Two small ball bearings in a propeller motor share one shaft. Their outer rings rest against shoulders in the housing whose faces are 18.00 mm apart. A part is wanted that holds the inner rings at that same distance, so that tightening the shaft's end screw does not load the balls.

- Shaft: 5.99 mm diameter.
- Inner rings: 6 mm bore, 8.9 mm outside.
- Housing bore between the bearings: 13 mm, standing still.
- The end screw clamps rings and spacer with about 2.4 kN.
- The assembly turns at up to 11,250 rpm.
- The housing is aluminium, and the motor runs both cold and hot.
- 8,000 a year.

Length is what matters, and it has to be right under clamp load. A tube of 8 mm outside and 6.1 mm bore has 21 mm² of section. In aluminium, 2.4 kN shortens it by 2,400 x 18 / (69,000 x 21) = 0.03 mm. So it is made 18.03 mm long, within 0.02 mm either way, and measures 18.00 mm when clamped. The stress is about 115 MPa along the tube and 160 MPa at the countersunk end, where 15 mm² is left. Both are well below the yield of 6061-T6, about 275 MPa.

Aluminium also grows with heat as the housing does, which keeps the two distances matched.

The outside stays within the inner rings' 8.9 mm, so the ends press on nothing else. The bore clears the shaft by 0.11 mm and slides on freely. One end has a small countersink.

The tube is drilled, faced and parted from bar in one chucking. Its ends then come out parallel, and the screw doesn't tilt the rings.

CAD program (OpenSCAD, mm):

```openscad
// Bearing spacer.

$fn = 96;

TUBE_TOP = 31;
BEARING_W = 5;
BEARING_Z = [3, TUBE_TOP - BEARING_W];
SPACER_SQUEEZE = 0.03;
SPACER_BORE = 6.1;
SPACER_D = 8;
SPACER_L = BEARING_Z[1] - BEARING_Z[0] - BEARING_W + SPACER_SQUEEZE;
SPACER_CHAMFER = 0.3;
eps = 0.01;

module spacer() {
    difference() {
        cylinder(d = SPACER_D, h = SPACER_L);
        translate([0, 0, -eps])
            cylinder(d = SPACER_BORE, h = SPACER_L + 2 * eps);
        // 90 degree countersink at the top
        translate([0, 0, SPACER_L - SPACER_CHAMFER - eps])
            cylinder(r1 = SPACER_BORE / 2 - eps,
                     r2 = SPACER_BORE / 2 + SPACER_CHAMFER + eps,
                     h = SPACER_CHAMFER + 2 * eps);
    }
}

spacer();
```
